- Passes a spring's push from an upright tension screw to a pair of levers.
- The levers swing through 7.4°, so the part must swivel in them while the screw slides through it.
- Datum: midway between the levers. Their inner faces lie 31 mm to each side; each lever is 5 mm thick, with a plain bush of 10 mm bore.
- The M8 screw crosses the axis at right angles at the datum. On it, a 16 mm washer pushes from below, and an M8 nut above acts as the upper stop.
- The part must stay in place sideways.
- Spring force: up to 450 N.
- Wet, gritty, and moved only now and then.
- Quantity: 100 a year.

A cross pin with a hole through its middle gives both movements in one piece. It is turned from 303 bar, since it stays wet and is rarely moved.

The ends are 9.95 mm in diameter to turn in the 10 mm bushes. Between the levers the bar is 12 mm thick and 61.6 mm long, so its shoulders locate it with 0.4 mm of play. Circlips outside the levers hold the assembly together, which brings the length to 78 mm.

The middle swells to 16 mm over a length of 28 mm, because the 8.4 mm screw hole would remove most of a 12 mm bar. Two milled flats, 13 mm apart, give the washer and the stop nut square seats. At the hole, 450 N over a 67 mm span bends the remaining section at about 7,500 N·mm / 111 mm³ = 68 MPa.

The part in FreeCAD (millimetres):

```python
"""Trunnion. Along z; the tension screw slides through it along y."""

import FreeCAD as App
import Part
from FreeCAD import Vector

LEAD = 0.5
RUN = 0.05
PLAY = 0.2
CLIP_GROOVE = 9.6
CLIP_SLOT = 1.1
CHEEK_T = 5
CHEEK_GAP = 62
BAR_D = 12
TRUNNION_D, TRUNNION_MID, TRUNNION_FLATS, TRUNNION_HOLE, TRUNNION_L = 16, 28, 13, 8.4, 78
JOURNAL = 10
CHEEK_X = CHEEK_GAP / 2 + CHEEK_T


def rod(diameter, start, end, axis=Vector(0, 0, 1)):
    """A round bar along an axis."""
    return Part.makeCylinder(diameter / 2, end - start, axis * start, axis)


journal = rod(JOURNAL - RUN, -TRUNNION_L / 2, TRUNNION_L / 2)
journal = journal.makeChamfer(LEAD, [e for e in journal.Edges if isinstance(e.Curve, Part.Circle)])
bar = rod(BAR_D, -CHEEK_GAP / 2 + PLAY, CHEEK_GAP / 2 - PLAY)
middle = rod(TRUNNION_D, -TRUNNION_MID / 2, TRUNNION_MID / 2)
trunnion = journal.multiFuse([bar, middle]).removeSplitter()

for start in (CHEEK_X + PLAY, -CHEEK_X - PLAY - CLIP_SLOT):
    groove = rod(BAR_D, start, start + CLIP_SLOT).cut(rod(CLIP_GROOVE, start, start + CLIP_SLOT))
    trunnion = trunnion.cut(groove)

flats = Part.makeBox(2 * TRUNNION_D, TRUNNION_FLATS, 2 * TRUNNION_L,
                     Vector(-TRUNNION_D, -TRUNNION_FLATS / 2, -TRUNNION_L))
trunnion = trunnion.common(flats)
trunnion = trunnion.cut(rod(TRUNNION_HOLE, -TRUNNION_D, TRUNNION_D, Vector(0, 1, 0)))

result = trunnion.removeSplitter()
Part.show(result)
```
